In our air press, two horizontal steel tubes carry the beam that holds the cylinder. Each tube is 100 mm high, 50 mm wide and 2 mm thick, with 4 mm outer corner radii. Its rear end is welded shut against an upright; its front end is open, and we need the part that closes it.

The beam is welded to the tube's inner side wall only, from 5 to 145 mm behind the open end. At 8 bar it lifts each tube with 2.0 kN. That acts 25 mm beside the tube's middle, so it also twists the tube with 50 N m and tries to push its rectangular section into a lozenge. Your part has to keep the section square.

The welded frame later goes through a paint oven, so no air may be trapped in the tube. 600 a year.

A thin tube that is loaded on one wall leans over at its open end, because only its corners resist. A flat plate welded across the end stops that, as it cannot shear out of square. Even if it took the whole twist, its edges would carry 50,000 / (2 x 48 x 98) = 5.3 N/mm, which is under 3 MPa in 2 mm of steel. The plate is therefore no thicker than the tube's wall.

It is laser-cut from S235, like the tube a steel that welds easily, and needs no bend or machining. It is powder coated with the body.

At 48 x 98 mm it is 1 mm smaller than the tube all round, with 3 mm corners that follow the tube's 4 mm ones. Half of the wall's thickness carries the plate, and the other half is a ledge for the weld bead.

A 4 mm hole in the middle lets the air out as the tube heats up in welding and in the oven.

The model, in OpenSCAD:

```openscad
// Arm cap.

$fn = 96;

TUBE_W = 50;
TUBE_H = 100;
TUBE_R = 4;
// plate that keeps the tube square at the beam
CAP_T = 2;
CAP_INSET = 1;
CAP_VENT = 4;

eps = 0.01;

// Rectangular pad with corner radius r, from z0 to z1.
module slab(w, h, z0, z1, r) {
    translate([0, 0, z0])
        linear_extrude(z1 - z0)
            offset(r)
                square([w - 2 * r, h - 2 * r], center = true);
}

difference() {
    slab(TUBE_W - 2 * CAP_INSET, TUBE_H - 2 * CAP_INSET, 0, CAP_T, r = TUBE_R - CAP_INSET);
    translate([0, 0, -eps])
        cylinder(d = CAP_VENT, h = CAP_T + 2 * eps);
}
```
